Design the piece that a fitter turns with an open spanner, at up to 12 N m, to squeeze the rubber seal of a cable gland. It screws into a barrel with an M25 x 1.5 female thread, whose 29 mm rim is its last stop and the datum here. The thread is 11.8 mm deep and runs out into a smooth 23.5 mm bore.

It pushes a loose flat washer, 23.2 mm outside and 14.4 mm inside, from about 6 mm below the rim to 13.5 mm. The thrust is 4.5 kN with an explosion behind the seal. On a thin cable rubber bulges out through the washer's hole. Cables of 6 to 14 mm pass through and may be pulled sideways as they leave. The gland works outdoors in salt air, and 30,000 a year are wanted.

The washer's deepest place sets the length: a 13.5 mm sleeve under the flange. The barrel's thread ends at 11.8 mm, so the sleeve's last 2 mm are a plain 22.8 mm nose that follows the washer into the smooth bore. About 9 mm of full thread remains, six turns when the flange is home. A narrow relief under the flange lets it seat on the rim.

The bore is 20 mm, but narrows at the nose to a 14.4 mm lip. This backs the washer almost to the edge of its hole and holds the rubber that bulges through. The lip's edge toward the mouth and the mouth itself are each rounded 3 mm, since a cable pulled sideways bends over one and then the other. The mouth takes most of the bend, as the cable leans only some 13° at the lip before it meets the mouth. IEC 60079-0 asks for a 3 mm radius there with a flexible cable of 14 mm, so a 2 mm round would be 1 mm short.

C360 hexagon bar, 30 mm across flats, is turned and nickel-plated. The sleeve is threaded first, then held in a threaded bush while the flange is faced and bored. The flange is 3.5 mm thick, enough for a spanner.

The part in build123d (millimetres):

```python
"""Pressure nut: z = 0 at the flange's outer face, rising toward the nose; the barrel's rim meets the flange at z = 3.5."""

from math import radians, tan
from build123d import *

EDGE = 0.3
FLATS = 30  # half-hard hexagon bar, spanner size to ISO 272
FACE_D = 29.8  # of the flange's outer face
BEVEL = tan(radians(30))  # slope of the hexagons' corners and of the threads' flanks
GLAND_D = 25  # M25 x 1.5 between barrel and pressure nut
FLANGE_T = 3.5
NUT_CORNERS = 32.5
SLEEVE_L = 13.5  # takes the washer to its deepest place
NUT_L = FLANGE_T + SLEEVE_L
NUT_BORE = 20
MOUTH_R = 3  # a cable pulled sideways bends mostly over this, to IEC 60079-0
PILOT_L = 2  # plain nose that follows the washer into the smooth bore
LIP_BORE = 14.4  # a lip in the nose backs the washer and the rubber that bulges through it
LIP_L = 3
LIP_R = 3  # a cable pulled sideways bends over this first, then over the mouth
UNDERCUT_D = 22.8  # of the nose, and of the narrow thread relief under the flange
UNDERCUT_L = 1.2


def bevel_l(d, other_d):
    """Length of a bevel between two diameters."""
    return abs(d - other_d) / 2 * BEVEL


NUT_OUTLINE = [
    (FACE_D, 0), (NUT_CORNERS, bevel_l(NUT_CORNERS, FACE_D)), (NUT_CORNERS, FLANGE_T),
    (GLAND_D, FLANGE_T), (GLAND_D, NUT_L - PILOT_L - bevel_l(GLAND_D, UNDERCUT_D)), (UNDERCUT_D, NUT_L - PILOT_L),
    (UNDERCUT_D, NUT_L - EDGE), (UNDERCUT_D - 2 * EDGE, NUT_L)]
LIP_OUTLINE = [(NUT_BORE, NUT_L - LIP_L - (NUT_BORE - LIP_BORE) / 2), (LIP_BORE, NUT_L - LIP_L)]


def section(outline):
    """The half section between an outline and the axis."""
    points = [(0, outline[0][1]), *((d / 2, z) for d, z in outline), (0, outline[-1][1])]
    with BuildSketch(Plane.XZ) as half:
        Polygon(*points, align=None)
    return half.sketch


def relief(floor_d, crest_d, z, length):
    """The section of a thread relief: square at z, with a flank as steep as the thread's at its far end."""
    flank = bevel_l(crest_d, floor_d)
    with BuildSketch(Plane.XZ) as groove:
        with BuildLine():
            Polyline((crest_d / 2, z), (floor_d / 2, z), (floor_d / 2, z + length), (crest_d / 2, z + length + flank), close=True)
        make_face()
    return groove.sketch


def rim(part, d, end):
    """The round edge of diameter d at the lower (0) or upper (-1) end."""
    return part.edges().filter_by(GeomType.CIRCLE).filter_by(lambda e: abs(e.radius - d / 2) < 0.01).sort_by(Axis.Z)[end]


with BuildPart() as nut:
    with BuildSketch():
        RegularPolygon(FLATS / 2, 6, major_radius=False)
    extrude(amount=NUT_L)
    revolve(section(NUT_OUTLINE), Axis.Z, mode=Mode.INTERSECT)
    revolve(relief(UNDERCUT_D, GLAND_D, FLANGE_T, UNDERCUT_L), Axis.Z, mode=Mode.SUBTRACT)
    revolve(section([(NUT_BORE, 0), *LIP_OUTLINE, (LIP_BORE, NUT_L)]), Axis.Z, mode=Mode.SUBTRACT)
    fillet(rim(nut, NUT_BORE, 0), MOUTH_R)
    fillet(rim(nut, LIP_BORE, 0), LIP_R)
    chamfer(rim(nut, LIP_BORE, -1), EDGE)

result = nut.part
```
